- Covers four clamp screws in the middle of the substrate table of a sputtering system, so that neither film nor plasma reaches them.
- The table is aluminium, water-cooled and live with RF. It turns at 10 rpm in argon near 0.01 mbar. The cover may run hotter than the table.
- Seat: a round recess in the table's top, 130 mm across and 3 mm deep, with a flat, solid floor. Nothing may stand above its rim.
- The screws stand in four wells, 23 mm across, on a 90 mm circle in that floor. Their heads are earthed and end 2.4 mm below it.
- At this pressure no discharge strikes across a gap of 3.2 mm or less.
- Must lift out from above for cleaning.
- 20 a year.

A loose disc does this job: gravity holds it, and any screw of its own would be one more thing to shield. It is laser-cut from 3 mm 6061 plate, so it fills the recess flush and needs no machining.

Lying on the table, the disc is live too. The earthed screw heads are only 2.4 mm beneath it, under the 3.2 mm that a discharge needs, so none strikes between them.

The diameter is 129.4 mm. It reaches 8 mm past the wells all round, and the 0.6 mm of play lets the disc run about 200 K hotter than the table before it jams (0.6 / (129.4 × 23 × 10⁻⁶)).

Sunk flush, it has no edge to grip. A bent pick jammed in the 4 mm centre hole lifts its 0.1 kg; the solid floor leaves no room for a hook underneath.

The model, in CadQuery:

```python
"""Table cap."""

import cadquery as cq

PALLET_T = 3
TABLE_CAP_D = 130

outside = TABLE_CAP_D - 0.6
bore = 4
length = PALLET_T

result = cq.Workplane("XY").circle(outside / 2).circle(bore / 2).extrude(length)
```
